This bar ties the two arms of a robot's lifter together and takes the drive from the servo's link. One per robot, 600 a year.

The arms' inner faces are 36 mm apart. Each arm is 6 mm thick, with a 3.6 mm hole for a 6-32 x 1/2 in screw put in from outside. The link is 0.91 mm steel sheet with a 5.6 mm hole. It must run on the bar right beside the right-hand arm, with 0.2 to 0.4 mm of end float, and it must not wander along the bar, because it passes through a narrow slot in the lid below. It pushes or pulls with up to 146 N. At its lowest the bar's axis is 5.8 mm above that lid.

I start from bright 6.35 mm rod in 6061-T6. Its radius of 3.2 mm leaves 2.6 mm above the lid, and no turning is needed along its length. It is sawn, then each end is faced, chamfered, drilled and tapped 6-32. The screws reach 12.7 − 6 = 6.7 mm in, and the thread is 10 mm deep, so they clamp the arms before they bottom.

The link gets its own seat: the right end is turned down to 5.4 mm over 1.2 mm. The arm closes that seat on one side and the shoulder on the other, so the link has 0.29 mm of float and no spacers are needed. The shoulder stands 0.4 mm proud of the link's hole all round.

At 146 N the link presses on the seat with 146/(5.4 × 0.91) = 30 MPa, which aluminium bears at this slow, short movement. Outside the thread, 0.95 mm of wall remains there.

CAD program (CadQuery, mm):

```python
"""Crossbar."""

import math
import cadquery as cq

NO6 = dict(d=3.5, pitch=0.794, core=2.7, clear=3.8)  # 6-32
JOURNAL_L = 1.2  # the link runs on a journal this long, with 0.3 of end float
JOURNAL_EDGE = 0.15
BAR_D, BAR_L, BAR_THREAD_L, BAR_DRILL_L, BAR_EDGE = 6.35, 36, 10, 12, 0.3
BAR_JOURNAL_D = 5.4  # at the right end: its shoulder and the arm keep the link over the slot


def tan(angle):
    return math.tan(math.radians(angle))


def tapped_hole(thread, thread_l, drill_l):
    """A blind tapped hole with its drill point, from z = 0 down."""
    major, core = thread["d"] / 2, thread["core"] / 2
    return (
        cq.Workplane("XZ")
        .polyline([(0, 0), (0, -drill_l - core / tan(59)), (core, -drill_l), (core, -thread_l), (major, -thread_l), (major, 0)])
        .close()
        .revolve(360, (0, 0, 0), (0, 1, 0))
    )


hole = tapped_hole(NO6, BAR_THREAD_L, BAR_DRILL_L)
bar = (
    cq.Workplane("XY", origin=(0, 0, -BAR_L / 2))
    .circle(BAR_D / 2)
    .extrude(BAR_L - JOURNAL_L)
    .faces(">Z")
    .workplane()
    .circle(BAR_JOURNAL_D / 2)
    .extrude(JOURNAL_L)
)
bar = bar.faces("<Z").edges().chamfer(BAR_EDGE)
bar = bar.faces(">Z").edges().chamfer(JOURNAL_EDGE)
bar = bar.cut(hole.translate((0, 0, BAR_L / 2)))
bar = bar.cut(hole.rotate((0, 0, 0), (1, 0, 0), 180).translate((0, 0, -BAR_L / 2)))

result = bar
```
